- Gear wheel in a servo's train, fixed on a steel pinion that it drives.
- Datum: the shared axis, z = 0 at the wheel's lower face.
- The pinion's stub enters from below: 11 teeth, module 0.4, 20°, shift +0.4, turned down to Ø4.4, from z = 0 to 2.5. Full teeth of Ø5.4 below it form a shoulder.
- Driven by a 10-tooth pinion, module 0.3, 20°, shift +0.45, at 8.4 mm centres. Ratio 4.6:1.
- Room: a shaft collar of Ø7 stands 10.8 mm away; a wheel of Ø11.1 turns beside it from z = 0.2 to 1.5, its axis 13.08 mm away; other wheels turn below z = −0.4 and above z = 2.9.
- Torque at stall: 0.8 N·m. Speed: up to 176 rpm.
- 100,000 needed yearly, running in grease.

The ratio asks for 46 teeth. With a shift of −0.45 to match the driving pinion, the tip diameter is 14.13 mm. The collar allows a radius of 7.3 mm, so 0.23 mm stays free.

At stall the teeth carry 0.8 / 0.0069 = 116 N. Over the 2.5 mm face that is about 116 / (2.5 × 0.3 × 0.4) = 390 MPa at the root, beyond brass, so the wheel is case-hardened 16MnCr5. The face uses the full length of the stub.

A round press fit would have to carry the torque by friction alone. Here the bore is broached to the stub's own tooth form, so the torque goes through flanks. Its outside is 4.388 mm, a press of 0.012 mm that centres the wheel without stretching it. A countersink of 4.5 mm at z = 0 leads the stub in. The teeth are hobbed after broaching, true to the bore.

The part in CadQuery (millimetres):

```python
"""Third wheel."""

import math
import cadquery as cq


class Gear:
    def __init__(self, module, teeth, shift, tip_d, backlash, pressure):
        self.module = module
        self.teeth = teeth
        self.shift = shift
        self.tip_d = tip_d
        self.backlash = backlash
        self.pressure = pressure


PINION_THINNING, TOPPING = 0.02, 0.15  # topped pinions keep a land of a third of the module, so that their tips don't harden through


def mesh(module, pinion, wheel, shift, backlash):
    """A 20 degree pinion and its wheel, shifted equally and oppositely."""
    return (Gear(module, pinion, shift, round(module * (pinion + 2 + 2 * (shift - TOPPING)), 2), PINION_THINNING, 20),
            Gear(module, wheel, -shift, round(module * (wheel + 2 - 2 * shift), 2), round(backlash - PINION_THINNING, 3), 20))


def root_d(gear):
    return gear.module * (gear.teeth - 2.5 + 2 * gear.shift)


def polar(radius, degrees, about=(0, 0)):
    return (about[0] + radius * math.cos(math.radians(degrees)), about[1] + radius * math.sin(math.radians(degrees)))


THIRD_WHEEL = mesh(0.3, 10, 46, 0.45, 0.06)[1]
THIRD_PINION = mesh(0.4, 11, 43, 0.4, 0.05)[0]
THIRD_FACE = 2.5
STUB_GRIP = 0.012  # a light press that leaves the bore its size, set with retaining compound
WHEEL_MOUTH = 0.1


def teeth_plan(gear, outside=None):
    """Involute teeth, the first on +x; outside tops them."""
    pitch = gear.module * gear.teeth / 2
    alpha = math.radians(gear.pressure)
    base, root, tip = pitch * math.cos(alpha), root_d(gear) / 2, (outside or gear.tip_d) / 2
    thickness = gear.module * (math.pi / 2 + 2 * gear.shift * math.tan(alpha)) - gear.backlash

    def flank(radius, side, turn):
        """A point of a flank, which is radial below the base circle."""
        angle = math.acos(min(base / radius, 1))
        return polar(radius, turn + side * math.degrees(thickness / (2 * pitch) + math.tan(alpha) - alpha - math.tan(angle) + angle))

    radii = [base + (tip - base) * (k / 4) ** 1.5 for k in range(5)]
    step = 360 / gear.teeth
    plan = cq.Workplane("XY").moveTo(*flank(root, -1, 0))
    for k in range(gear.teeth):
        turn = k * step
        plan = (
            plan.lineTo(*flank(base, -1, turn))
            .spline([flank(r, -1, turn) for r in radii[1:]], includeCurrent=True)
            .threePointArc(polar(tip, turn), flank(tip, 1, turn))
            .spline([flank(r, 1, turn) for r in radii[-2::-1]], includeCurrent=True)
            .lineTo(*flank(root, 1, turn))
            .threePointArc(polar(root, turn + step / 2), flank(root, -1, turn + step))
        )
    return plan.close()


def countersink(diameter, z, way):
    """A 90 degree cone with its mouth at that height."""
    return (
        cq.Workplane("XZ")
        .polyline([(0, z), (diameter / 2, z), (0, z + way * diameter / 2)])
        .close()
        .revolve(360, (0, 0, 0), (0, 1, 0))
    )


gear = THIRD_WHEEL
face = THIRD_FACE
pinion = THIRD_PINION
stub_d = 4.4

result = (
    teeth_plan(gear)
    .extrude(face)
    .cut(teeth_plan(pinion, stub_d - STUB_GRIP).extrude(face))
    .cut(countersink(stub_d + WHEEL_MOUTH, 0, 1))
)
```
